The electronics of an unmanned boat sit under a flat, screwed deck panel. Please design the seal between panel and deck, for rain, spray and brief immersion. Dealers will open the panel now and then.

Datum: the centre of the hatch, x aft, y to starboard.
- The flat of the deck starts at a rectangle 166 by 336 (x by y) with 30 mm corners. Inside that line the edge rounds away.
- Eight screws stand at (−96, ±55), (−83, ±168), (90, ±168) and (95, ±55).
- Each screw's insert has a collar 10 mm across that stands 2.5 mm proud of the deck. The panel comes to rest on these collars.
- The panel reaches from x −106 to 104 and to y ±183.

The deck is moulded plastic and not perfectly flat, and the panel is thin sheet, so the seal mustn't bow it between screws. We build 100 boats a year.

Thin panel, uneven deck and a fixed gap of 2.5 mm call for a very soft seal with a lot of travel. I use closed-cell EPDM sponge, 4 mm thick. The collars stop it at 2.5 mm, a squeeze of 1.5 mm or 37 %, however hard the screws are tightened.

The band starts where the flat of the deck starts and is only 7 mm wide, which keeps the force on the panel low. Its outer edge stays inside the screws, so water that gets past a screw is still outside the seal. Each collar is given a clearance of 0.5 mm, which nicks the band by 0.5 mm at the two screws nearest the middle of the aft edge.

The ring is cut in one piece, so it has no joint to leak. It is laser cut from self-adhesive sheet, needs no tool, and lifts with the panel.

The model, in CadQuery:

```python
"""Aft gasket.

x is counted aft from the boat's transom, so the centre of the hatch lies at x = -137; z = 0 is the gasket's underside.
"""

import cadquery as cq

GASKET = 4
GASKET_W = 7
STOP_D = 10
AFT_HATCH_X, AFT_HATCH_SIZE, AFT_HATCH_R = -137, (166, 336), 30
AFT_SCREWS = [(x, s * y) for x, y in ((-233, 55), (-220, 168), (-47, 168), (-42, 55)) for s in (-1, 1)]


def aft_hatch(margin=0):
    length, width = AFT_HATCH_SIZE
    return (
        cq.Workplane("XY")
        .center(AFT_HATCH_X, 0)
        .rect(length + 2 * margin, width + 2 * margin)
        .extrude(GASKET)
        .edges("|Z")
        .fillet(AFT_HATCH_R + margin)
    )


screws = cq.Workplane("XY").pushPoints(AFT_SCREWS).circle(STOP_D / 2 + 0.5).extrude(GASKET)

seal = aft_hatch(GASKET_W).cut(aft_hatch()).cut(screws)

result = seal
```
